An ultrasonic ranger looks ahead from the front of a greenhouse rover, and needs a mount that lifts it above the deck.
- Fix to the upright face of a front rail with two M3 screws on a level line, 8 mm either side of the datum. The rail's top is 16 mm above the datum.
- Ranger board: 20 mm wide and 45 mm tall, its centre 55 mm above the datum. Two M2 screws hold it, at (-8.25, -20.5) and (8.25, 20.5) from that centre. Spacers 3 mm long keep its solder joints clear.
- Its plug leaves sideways. Nothing may stand in front of it.
- A camera's body begins 17 mm to one side of the datum. On the other side a corner bracket, which lies on the same rail face, begins 16 mm from the datum.
- Branches and hands may push its top with 20 N.
- Yearly need: 20. Damp, sunny air.

Rail face and ranger face the same way, so a flat plate joins them without a bend. It is laser-cut from 5052 and powder-coated blue.

The 20 N push sets the thickness. The plate's top is 80.5 mm above the screws, 3 mm above the board, so the screw line sees 1610 N mm. At 28 mm wide and 3 mm thick, less two 3.4 mm holes, the section there has a modulus of 32 mm³, which gives 51 MPa. In 2 mm sheet it would be about 114 MPa and the tip would move over three times as far.

The 28 mm width covers the board with 4 mm to spare on each side, and stays 3 mm clear of the camera and 2 mm clear of the corner bracket. The plate ends 8 mm below the screws. Two 2.4 mm holes take the M2 screws, and the corners have a 3 mm radius.

The model, in CadQuery:

```python
"""Ranger plate."""

import cadquery as cq

PLATE = 3
PITCH = 16
RING = PITCH / 2  # from the datum to each M3 screw, and down to the plate's lower edge
M3_CLEAR = 3.4
RANGER_UP = 55
RANGER = (20, 45)
RANGER_HOLES = [(-8.25, -20.5), (8.25, 20.5)]
RANGER_PLATE_W = 28

top = RANGER_UP + RANGER[1] / 2 + 3
plate = (
    cq.Workplane("XY")
    .center(0, (top - RING) / 2)
    .rect(RANGER_PLATE_W, top + RING)
    .extrude(PLATE)
    .edges("|Z")
    .fillet(3)
)
plate = (
    plate.cut(
        cq.Workplane("XY")
        .pushPoints([(x, 0) for x in (-RING, RING)])
        .circle(M3_CLEAR / 2)
        .extrude(PLATE)
    )
    .cut(
        cq.Workplane("XY")
        .pushPoints([(x, RANGER_UP + y) for x, y in RANGER_HOLES])
        .circle(2.4 / 2)
        .extrude(PLATE)
    )
)

result = plate
```
